The frame that holds a panel filter up in its box, above a sweeper's dust drawer. The user takes it out by hand to change the filter.
- Datum: the filter's centre, on its lower face.
- Filter: 220 by 320 by 60, with a stiff moulded rim 12 wide. Air enters from below.
- The box has a ledge level with the filter's lower face, and below it a well of 231 by 375, corner radius 14.
- Two M5 thumb screws come from below into the ledge, at 175 each way along the length.
- Height from the ledge to the drawer's way is 13, of which the screw heads take 10.
- Load: about 50 N down, from gasket, filter and a shaker above.
- Dusty air and vibration. 1,000 a year.

With the screw heads taking 10 of 13, only 3 are left for the frame. A moulded one would be soft at that thickness and need a tool, so I laser-cut it from 3 mm aluminium 5052, flat, with nothing to bend.

Outside it is 226 by 370, about 2.5 clear of the well all round, so it drops in without fuss. The window is 196 by 296: it covers the filter's rim and leaves the pleats open.

The long sides are only 15 wide, but the filter's own 60 deep rim bridges them. The load goes into the two ends, which are 37 wide and hang on the screws, about 25 N each; the ledge is above them and can't carry it. The filter's rim bears 21 inside each screw, which makes 525 N mm: even on a strip only 10 wide that is 35 MPa, and 5052-H32 yields at about 190. Screwed up tight, the frame stops on the ledge, so the gasket's squeeze doesn't depend on the user's hand. The screw holes are 6 for easy finding. The metal stays bare.

The model, in build123d:

```python
"""Filter frame. Holds the filter up; it is screwed hard against the box's ledge."""

import math
from build123d import *

SIDES = (-1, 1)  # left, right
sin, cos, tan = (lambda angle, f=f: f(math.radians(angle)) for f in (math.sin, math.cos, math.tan))
PLATE = 3
FILTER_SIZE = (220, 320, 60)
FILTER_WELL = (228, 372)
FILTER_SCREWS = [(0, side * 175) for side in SIDES]


def wire(corners, plane=Plane.XY, height=0):
    """The closed outline, at a height over the plane."""
    points = [plane.from_local_coords((c[0], c[1], height)) for c in corners]
    ends, edges = [], []
    for k, (corner, p) in enumerate(zip(corners, points)):
        a, b = (points[k - 1] - p).normalized(), (points[(k + 1) % len(points)] - p).normalized()
        r, half = corner[2] if len(corner) > 2 else 0, a.get_angle(b) / 2
        ends.append((p + a * (r / tan(half)), p + (a + b).normalized() * (r / sin(half) - r), p + b * (r / tan(half))) if r else (p,))
    for here, after in zip(ends, ends[1:] + ends[:1]):
        edges += [Edge.make_three_point_arc(*here)] if len(here) > 1 else []
        edges += [Edge.make_line(here[-1], after[0])] if (here[-1] - after[0]).length > 1e-5 else []
    return Wire(edges)


def face(corners, plane=Plane.XY, height=0):
    return Face(wire(corners, plane, height))


def shrunk(corners, by):
    """The outline moved inward."""
    points, result = [Vector(c[0], c[1]) for c in corners], []
    hand = math.copysign(1, sum(p.cross(q).Z for p, q in zip(points, points[1:] + points[:1])))
    for k, (corner, p) in enumerate(zip(corners, points)):
        a, b = (p - points[k - 1]).normalized(), (points[(k + 1) % len(points)] - p).normalized()
        q = p + Vector(-a.Y - b.Y, a.X + b.X) * (hand * by / (1 + a.dot(b)))
        r = corner[2] if len(corner) > 2 else 0
        result.append((q.X, q.Y, r and max(r - by * math.copysign(1, hand * a.cross(b).Z), 0.5)))
    return result


def rect(u0, u1, v0, v1, r=0):
    return [(u0, v0, r), (u1, v0, r), (u1, v1, r), (u0, v1, r)]


def centred(size, r=0, at=(0, 0)):
    return rect(at[0] - size[0] / 2, at[0] + size[0] / 2, at[1] - size[1] / 2, at[1] + size[1] / 2, r)


def prism(corners, low, high, plane=Plane.XY):
    return Solid.extrude(face(corners, plane, low), plane.z_dir * (high - low))


def rod(d, at, low, high, plane=Plane.XY, taper=0):
    """A round bar along the plane's normal; a taper narrows it toward high."""
    base = Plane(plane.from_local_coords((at[0], at[1], low)), plane.x_dir, plane.z_dir * math.copysign(1, high - low))
    length = abs(high - low)
    return Solid.make_cone(d / 2, d / 2 - length * tan(taper), length, base) if taper else Solid.make_cylinder(d / 2, length, base)


def cut(*shapes):
    add(list(shapes), mode=Mode.SUBTRACT)


def holes(d, places, low, high, plane=Plane.XY):
    return [rod(d, at, low, high, plane) for at in places]


FILTER_WINDOW = shrunk(centred(FILTER_SIZE, 16), 12)

with BuildPart() as frame:
    add(prism(shrunk(centred(FILTER_WELL, 12), 1), -PLATE, 0))
    cut(prism(FILTER_WINDOW, -PLATE, 0), *holes(6, FILTER_SCREWS, -PLATE, 0))

result = frame.part
```
